- Ring round the camera lens in the nose of a toy quadcopter. On the shelf it has to read as the metal lens ring of a real camera.
- Datum: the nose's outer face on the lens axis, depths inward, mm.
- Seat in the nose: 12.5 across at the face, 1.3 deep, narrowing at 30° to the axis, with a flat floor.
- Lens barrel: 4.5 across, through the seat's middle, front rim at depth 0.5; the rim's inner edge is 3.4 across. The picture must not be clipped.
- It goes in from outside and stays for good.
- Handling and nose-first bumps; no other load.
- 200,000 a year.

A metal look without a metal part points to ABS, which takes chrome plating well. The ring is injection moulded, then plated, with the back masked so that glue holds on bare plastic.

Its outside is 12.4 mm across and follows the seat's 30° cone 0.05 mm inside it, so the cone guides it in and centres it to within 0.05 mm. Its flat back rests on the seat's floor 1.3 mm down.

With the ring centred, the 4.6 mm hole clears the barrel by 0.05 mm all round. The model gives the sizes over the plating. Copper, nickel and chrome together add about 0.03 mm to a face, which would take more than half of that gap, so the mould leaves room for them: the hole is moulded at 4.66 mm and the outside at 12.33 mm. A ring that sits the full 0.05 mm off centre closes the gap on one side; the camera goes in after the ring and has 0.05 mm of play in the nose's own 4.6 mm hole, so the barrel can follow the ring. The hole's edge stands only 0.1 mm ahead of the barrel's rim and well outside its 3.4 mm opening, so the barrel limits the view before the ring does.

For the look, the front steps up from the hole to a flat ring, then a short cone and a rounded bead 0.2 mm proud of the nose. The bead catches the light. Everything draws along the axis, with the parting line at the rim.

The model, in build123d:

```python
"""Lens bezel. A bead, a cone, a flat ring and a step round the lens; z = 0 is the nose's face."""

import math
from build123d import *

END_LEAN = 28  # nose and tail
BEZEL_D, BEZEL_DEPTH = 12.4, 1.3
SEAT_CONE = END_LEAN + 2  # lets a level slide draw out of the leaning nose
BARREL_D = 4.5


def tan(degrees):
    return math.tan(math.radians(degrees))


r, hole = BEZEL_D / 2, BARREL_D / 2 + 0.05
with BuildPart() as bezel:
    with BuildSketch(Plane.XZ):
        with BuildLine():
            Polyline((r, 0), (r - BEZEL_DEPTH * tan(SEAT_CONE), -BEZEL_DEPTH), (hole, -BEZEL_DEPTH), (hole, -0.4), (3.1, -0.4), (3.15, -0.25), (4.8, -0.25), (5.4, 0.1), (5.55, 0.1), (5.65, 0))
            ThreePointArc((5.65, 0), (r - 0.28, 0.2), (r, 0))
        make_face()
    revolve(axis=Axis.Z)

result = bezel.part
```
